Used liquid from a blood test, at most 220 µL of blood and buffer, ends in a closed pocket and must stay there when the cartridge is tipped or thrown away. This part soaks it up. The pocket is 29 × 12 mm at its open face and 1.2 mm deep, with R2 corners, walls leaning in by 5° and a 0.4 mm radius round its ceiling; a flat lid is then welded over it, and nothing may stand in the weld. The part is dropped in dry, 250,000 times a year.

Absorbent cellulose felt does this job with no further parts. I cut it on a steel-rule die, which suits a plain rectangle with round corners.

At 28.6 × 11.6 mm it has 0.2 mm of room on each side at the open face, so it drops in and keeps out of the weld. The leaning walls and the rounded ceiling edge take most of that up: 1 mm deep, about 0.07 mm a side is left. A larger pad would wedge before it was down.

It is 1 mm thick in the 1.2 mm pocket, so the lid lies flat on its weld face. The pocket holds about 400 µL and the pad fills 330 of them. To soak up all 220, two thirds of the pad must be open pores: if half of it were fibre, it would hold only some 165 µL, and the other 55 would stand loose in the gap round it. Absorbent cellulose is usually about 80% pores, which gives some 260 µL. How much the felt really takes up is to be measured.

CAD program (build123d, mm):

```python
"""Waste pad."""

from build123d import *

WASTE_L = 29
WASTE_W = 12
WASTE_R = 2
PAD_L, PAD_W, PAD_T = WASTE_L - 0.4, WASTE_W - 0.4, 1

with BuildPart() as pad:
    with BuildSketch():
        RectangleRounded(PAD_L, PAD_W, WASTE_R)
    extrude(amount=PAD_T)

result = pad.part
```
